Between a swinging fork and a pin that moves in a straight line we need a small sliding piece, 150 a year.

The pin is ground to 4.52 mm. It stands upright as described here, but lies level in service. The piece sits on it between a flat face below and the pin's head, 7.95 mm apart, and must turn freely. The fork is a 4.6 mm plate, its upper edges chamfered by 0.3 mm, with a parallel slot 7.14 mm wide, hardened and ground. Its lower face is 2.6 mm above the flat face. As the fork swings about 10 degrees to each side, the pin shifts 1 mm along the slot. The slot's straight sides run from 6.3 mm behind the pin to 5.7 mm ahead of it, measured at mid-swing. Force is 580 N, reversing with a jolt. Oil comes by hand, so expect it to be scarce.

A round roller would fit, but it would touch the slot along a line, with a 580 N jolt and little oil. A square block gives a flat: 580 / (4.3 x 7.1) = about 19 MPa.

It is 7.11 mm square, 0.03 mm under the slot, so there's little play to hammer when the force reverses. Its bore is 4.55 mm, with the same clearance on the pin. That leaves walls of 1.28 mm. At the end of the swing the block still lies wholly between the slot's straight sides.

The height of 7.7 mm leaves 0.25 mm of float under the pin's head, and the slot's whole flank height bears on the block.

O1 suits a piece this small that rubs inside and out. It is milled and drilled, hardened, then ground on its four sides and in the bore. The end edges and the bore's mouths are chamfered.

CAD program (FreeCAD, mm):

```python
"""Fork block."""

import FreeCAD as App
import Part
from FreeCAD import Vector

INCH = 25.4
PLAY = 0.03  # running clearance of the ground guides and journals
PRESS = 0.02  # interference of press fits
MOUTH = 0.3  # chamfer at holes, shaft ends and edges
FORK_W = 9 / 32 * INCH
FORK_BLOCK, FORK_BLOCK_H = FORK_W - PLAY, 7.7
PIN_SEAT = 4.5
PIN_D = PIN_SEAT + PRESS  # the pin keeps its seat's size, with no shoulder where it bends: the force reverses with a jolt
PIN_BORE = PIN_D + PLAY


def chamfered_hole(d, depth, mouth=MOUTH):
    """Cutter for a through hole up from z = 0, chamfered at both ends."""
    r = d / 2
    hole = Part.makeCylinder(r, depth)
    top = Part.makeCone(r, r + mouth, mouth, Vector(0, 0, depth - mouth))
    bottom = Part.makeCone(r + mouth, r, mouth)
    return [hole, top, bottom]


block = Part.makeBox(FORK_BLOCK, FORK_BLOCK, FORK_BLOCK_H, Vector(-FORK_BLOCK / 2, -FORK_BLOCK / 2, 0))
level_edges = [e for e in block.Edges if abs(e.CenterOfMass.z - FORK_BLOCK_H / 2) > 1]
block = block.makeChamfer(MOUTH, level_edges)
for cutter in chamfered_hole(PIN_BORE, FORK_BLOCK_H, MOUTH / 2):
    block = block.cut(cutter)

result = block.removeSplitter()
Part.show(result)
```
